Under the stretchy cloth on a finger's back, at the mouth of a therapy glove's finger stall, an anchor needs backing that keeps it from dragging the cloth along. With the anchor's centre as X = 0 along the finger and the side seams at Z = 0, the cloth's inside is 18 mm wide there and its top is at Z = 8. Two rows of stitches come through the cloth, each 8 mm long in X and 6.3 mm either side of the centre line. The side seams start at the stall's mouth, 0.5 mm behind the anchor's centre, and run toward the fingertip; they can catch the backing at both its ends. The anchor is pushed or pulled along the finger with up to 23 N. The backing lies on the skin and gets damp; 30,000 a year are needed.

23 N on stretchy cloth would tilt the anchor and open its stitch holes. The backing must not stretch itself, so it is a strip of webbing 1 mm thick, soft enough to lie on skin.

The strip is 15 mm wide along the finger. The stitch rows are 8 mm long, so 3.5 mm of webbing remains beyond each end and the thread can't pull out through a cut edge.

It arches over the finger, 18 mm wide and 8 mm high outside, to fit the inside of the cloth. Both legs run down to Z = 0, where the side seams catch the front 8 mm of each; the 7 mm behind the stall's mouth stays loose. The load then goes into the seams at both flanks as well as into the cloth of the back. The underside stays open, so the finger can swell or bend without being ringed. A die cuts it as a plain flat strip, which is then set over a saddle.

The model, in CadQuery:

```python
"""Finger band."""

import math
import cadquery as cq

CLOTH = 2  # faced neoprene and loop fabric
STALLS = {
    "Index": ([(45, -11, 11, -19, 10, 0), (71, -11, 11, -18.5, 10, 0), (89, -11, 11, -16, 10, 0.5), (101, -10.5, 10.5, -13.5, 10, 1.5), (111, -10, 10, -11, 10, 2)], (127, 0, 3)),
}
FULL = (3.2, 2.3)  # how full a stall's back and palm side are; 2 is an ellipse
WEBBING, BAND_W = 1, 15  # thickness, and width of the strip, which reaches 3.5 past each end of the anchor's stitch rows
BANDS = {"Finger": ("Index", 1)}  # at a stall's mouth it runs down to the side seams: the stall and row that it is sized to
EVEN = [k / 24 for k in range(25)]


def oval(y0, y1, z0, z1, mid, full, marks):
    """Points round a section across X, from the palm side over -Y; marks are fractions of a turn."""
    points = []
    for mark in marks[:-1]:
        across, up = -math.sin(2 * math.pi * mark), -math.cos(2 * math.pi * mark)
        n = full[up < 0]
        r = (abs(across) ** n + abs(up) ** n) ** (-1 / n)
        points.append(((y0 + y1 + (y1 - y0) * r * across) / 2, mid + r * up * (z1 - mid if up > 0 else mid - z0)))
    return points


def band_section(size, depth):
    name, row = size
    _, y0, y1, z0, z1, mid = STALLS[name][0][row]
    return oval(y0 + depth, y1 - depth, z0 + depth, z1 - depth, mid, FULL, EVEN)


def webbing(size, end):
    """A strip that lies astride a digit, under the cloth of its back, down to the height end."""
    above = cq.Workplane("XY", origin=(0, 0, end)).box(2 * BAND_W, 60, 60, centered=(True, True, False))
    return (
        cq.Workplane("YZ")
        .spline(band_section(size, CLOTH), periodic=True, parameters=EVEN, makeWire=True)
        .spline(band_section(size, CLOTH + WEBBING), periodic=True, parameters=EVEN, makeWire=True)
        .extrude(BAND_W / 2)
        .intersect(above)
        .mirror("YZ", union=True)
    )


def band_end(kind):
    return STALLS[BANDS[kind][0]][0][0][-1]


def make_band(kind):
    return webbing(BANDS[kind], band_end(kind))


result = make_band("Finger")
```
